A small worm drive tilts the camera of a pipe crawler. The worm's free end needs a bearing that also takes its thrust.

Datum: x and z from the worm wheel's axis, y from the camera fork's midplane.

- Worm along x at y 47, z −12. Journal 2.96 mm across, from its shoulder at x −4.85 to its end at x −8; shoulder 4.6 mm across.
- Thrust towards −x: 78 N when the wheel's clutch slips (0.7 N m at 9 mm radius). The worm turns at 130 rpm.
- Mounting floor at y 43.2, with M2 threads at (−14.5, −0.6) and (−13, −6.3), and 2.5 mm dowels at (−14.2, 4) and (−10.7, −10).
- Wheel: 9.5 mm radius, from y 44.8 to 49.2.
- Room: 18.5 mm round the wheel's axis, lid at y 52.6.
- Dry, greased; 200 a year.

The worm can run straight in the lug if the metal suits, so I choose C360 brass, milled from bar, and save a bush. The bore is 3 mm, reamed, which gives the journal 0.04 mm of play.

An upright 3.1 mm thick stands across the worm's axis, and the shoulder runs on its face. On that ring, 78 N is about 8 MPa. The worm's axis is only 1.2 mm above the foot's top, so the upright hardly bends.

The foot is 2.6 mm thick and higher than the wheel's lower edge, so it has to go round the wheel. Its inner edge is cut back at 45° and then runs at x −10, which leaves more than 0.3 mm to the teeth. The outer corners stay 18.2 mm from the axis, inside the room. The dowels set the position; the screws only hold the foot down.

The part in build123d (millimetres):

```python
"""Worm lug."""

import math
from build123d import *

DOWEL_HOLES = {5: (4.98, 5.02), 2.5: (2.48, 2.52)}  # dowel: the hole that it is pressed into, and the one that slides over it
CHEEK_FLOOR = 43.2
TILT_MODULE = 0.5
TILT_TEETH = 36
TILT_WORM_D = 6
TILT_Y = 47
TILT_CENTRES = (TILT_WORM_D + TILT_MODULE * TILT_TEETH) / 2
WORM_LUG_SCREWS = [(-14.5, -0.6), (-13, -6.3)]
WORM_LUG_X = (-8, -4.9)
TILT_FOOT = 2.6
WORM_LUG_DOWELS = [(-14.2, 4), (-10.7, -10)]
CLEARANCE = {1.6: 1.8, 2: 2.4, 2.5: 2.9, 3: 3.4, 4: 4.5, 5: 5.5, 6: 6.6}
X, Y, Z = Vector(1, 0, 0), Vector(0, 1, 0), Vector(0, 0, 1)
CUT = Mode.SUBTRACT


def outline(points):
    """A face through (u, v) corners. (u, v, r) rounds that corner; (u, v, "arc") is a point on an arc between its neighbours."""
    spots, path = [Vector(p[0], p[1]) for p in points], []
    for k, point in enumerate(points):
        here = spots[k]
        if len(point) == 2 or point[2] == "arc":
            path.append((here, len(point) == 3))
            continue
        a, b = (spots[k - 1] - here).normalized(), (spots[(k + 1) % len(spots)] - here).normalized()
        half = math.radians(a.get_angle(b)) / 2
        leg, middle = point[2] / math.tan(half), point[2] / math.sin(half) - point[2]
        path += [(here + a * leg, False), (here + (a + b).normalized() * middle, True), (here + b * leg, False)]
    edges = []
    for k, (here, on_arc) in enumerate(path):
        after, after_on_arc = path[(k + 1) % len(path)]
        if on_arc:
            edges.append(Edge.make_three_point_arc(path[k - 1][0], here, after))
        elif not after_on_arc and (after - here).length > 1e-6:
            edges.append(Edge.make_line(here, after))
    return Face(Wire(edges))


def plane_at(axis, level):
    """Sketch planes: (y, z) across x, (x, z) across y, (x, y) across z."""
    return {"x": Plane.YZ.offset(level), "y": Plane.XZ.offset(-level), "z": Plane.XY.offset(level)}[axis]


def spots(axis, level, points):
    return [plane_at(axis, level).from_local_coords(Vector(*p)) for p in points]


def slab(sketch, axis, start, end, mode=Mode.ADD):
    """Extrudes a sketch, or several, along an axis from start to end."""
    faces = [plane_at(axis, start) * f for f in (sketch if isinstance(sketch, list) else [sketch])]
    extrude(faces, abs(end - start), dir={"x": X, "y": Y, "z": Z}[axis] * math.copysign(1, end - start), mode=mode)


def bored(places, way, profile, mode=CUT):
    """A round feature of (radius, depth) corners at each place, going in along way."""
    tool = Solid.revolve(Plane.XZ * outline([(0, profile[0][1]), *profile, (0, profile[-1][1])]), 360, Axis.Z)
    add([Plane(p, z_dir=way) * tool for p in places], mode=mode)


def drilled(places, way, d, depth):
    bored(places, way, [(d / 2, 0), (d / 2, depth)])


(far, near), low, high = WORM_LUG_X, -TILT_CENTRES - 3, 3 - TILT_CENTRES
with BuildPart() as part:
    slab(outline([(far, low), (near, low), (near, high), (far, high)]), "y", CHEEK_FLOOR, TILT_Y + 3)
    slab(outline([(far - 1, low), (near, low), (near, high), (-10, -4, 3.2), (-10, 6.5), (-17, 6.5), (-17, -6.5)]), "y", CHEEK_FLOOR, CHEEK_FLOOR + TILT_FOOT)
    drilled([(near, TILT_Y, -TILT_CENTRES)], -X, 3, near - far + 8)
    drilled(spots("y", CHEEK_FLOOR, WORM_LUG_SCREWS), Y, CLEARANCE[2], TILT_FOOT)
    drilled(spots("y", CHEEK_FLOOR, WORM_LUG_DOWELS), Y, DOWEL_HOLES[2.5][1], TILT_FOOT)

result = part.part
```
